We need 20,000,000 of these a year: the signal contact on the far-from-board side of an HDMI socket's tongue.

Datum: middle of the mouth, y inward, z toward the board. The insulating tongue is 1.0 thick, centred on z 0, and starts at y 1.6 with a thinner nose. The plug's sprung contact slides up that nose and wipes along the face at z -0.5, 10,000 times; the tongue backs the contact throughout.

From there it passes down through an insulating block that ends at y 10.9, with its leg centred on y 9.3, and lands on a solder pad at z 7.4 that reaches y 12.4. Knocks on the foot must not shift it.

Contacts of the same row stand 1.0 away. Those of the other row stand 0.5 away, with their legs in line with yours. Keep 0.2 between any two. Current is 0.5 A.

Because the tongue backs it and the plug does the springing, this contact needs no spring metal. Brass C260 strip, 0.2 thick, is cheap to stamp in a progressive die; gold protects the wiping face. The contact is moulded into the insulator.

The blade is 0.45 wide and stands 0.03 proud of the tongue, so the plug touches metal and not plastic. At the front it dives at 35° to the middle of the nose, where its cut end can't catch the plug's contact.

Behind the blade the strip narrows to 0.25. With legs at 0.5 spacing that leaves 0.25 between them, and 0.25 x 0.2 = 0.05 mm² carries 0.5 A at 10 A/mm².

At z 4.9 the leg steps back 0.75 inside the block. That knee locks the foot against pushes and pulls. All bends have a 0.2 inside radius, equal to the thickness.

The model, in FreeCAD:

```python
"""Long contact."""

from math import cos, radians, tan

import FreeCAD as App
import Part
from FreeCAD import Vector

tongue_t = 1.0
tongue_y = 1.6
board_z = 7.4  # the face of the circuit board
contact_t, contact_r = 0.2, 0.2
blade_w, tail_w, blade_proud = 0.45, 0.25, 0.03
ramp_y, ramp_angle = 2.05, 35  # the tip dives to the middle of the nose
blade_y, blade_taper = (2.9, 8.3), 0.2
leg_y, foot_y = 9.3, 12.4
knee_z, knee = 4.9, 0.75  # the leg steps back into the plastic, which locks the foot


def contact_path(side):
    """Tip, ramp, blade, leg, knee and foot as (y, z); side is -1 for the row on the tongue's face away from the board and 1 for the row toward it."""
    blade_z, foot_z = side * ((tongue_t - contact_t) / 2 + blade_proud), board_z - contact_t / 2
    return [(tongue_y, 0), (ramp_y, 0), (ramp_y + abs(blade_z) / tan(radians(ramp_angle)), blade_z),
            (leg_y, blade_z), (leg_y, knee_z), (leg_y + knee, knee_z + knee), (leg_y + knee, foot_z), (foot_y, foot_z)]


blade = [(tail_w / 2, blade_y[0]), (blade_w / 2, blade_y[0] + blade_taper), (blade_w / 2, blade_y[1] - blade_taper), (tail_w / 2, blade_y[1])]


def strip(path, t, radius):
    """The section of a strip of thickness t, bent along a centre line at this inside radius."""
    points = [Vector(0, y, z) for y, z in path]
    runs = [(b - a).normalize() for a, b in zip(points, points[1:])]

    def face(offset):
        """Straight runs and bends on one face of the strip, with its two end points."""
        normals = [Vector(0, -d.z, d.y) * offset for d in runs]
        first, last = points[0] + normals[0], points[-1] + normals[-1]
        edges = []
        here = first
        for i, corner in enumerate(points[1:-1]):
            half_angle = runs[i].getAngle(runs[i + 1]) / 2
            setback = (radius + t / 2) * tan(half_angle)
            start = corner - runs[i] * setback + normals[i]
            end = corner + runs[i + 1] * setback + normals[i + 1]
            inward = (runs[i + 1] - runs[i]).normalize()
            centre = corner + inward * ((radius + t / 2) / cos(half_angle))
            middle = centre - inward * (start - centre).Length
            edges.append(Part.LineSegment(here, start).toShape())
            edges.append(Part.Arc(start, middle, end).toShape())
            here = end
        edges.append(Part.LineSegment(here, last).toShape())
        return edges, first, last

    left, left_first, left_last = face(t / 2)
    right, right_first, right_last = face(-t / 2)
    foot_end = Part.LineSegment(left_last, right_last).toShape()
    tip_end = Part.LineSegment(right_first, left_first).toShape()
    return Part.Face(Part.Wire(left + [foot_end] + right[::-1] + [tip_end]))


side = -1

# narrow at the tip and the tail
half = [(tail_w / 2, 0), *blade, (tail_w / 2, foot_y)]
corners = [Vector(x, y, -board_z) for x, y in half + [(-x, y) for x, y in reversed(half)]]
outline = Part.Face(Part.makePolygon(corners + corners[:1])).extrude(Vector(0, 0, 2 * board_z))

contact = (
    strip(contact_path(side), contact_t, contact_r)
    .translated(Vector(-blade_w, 0, 0))
    .extrude(Vector(2 * blade_w, 0, 0))
    .common(outline)
)

result = contact
Part.show(result)
```
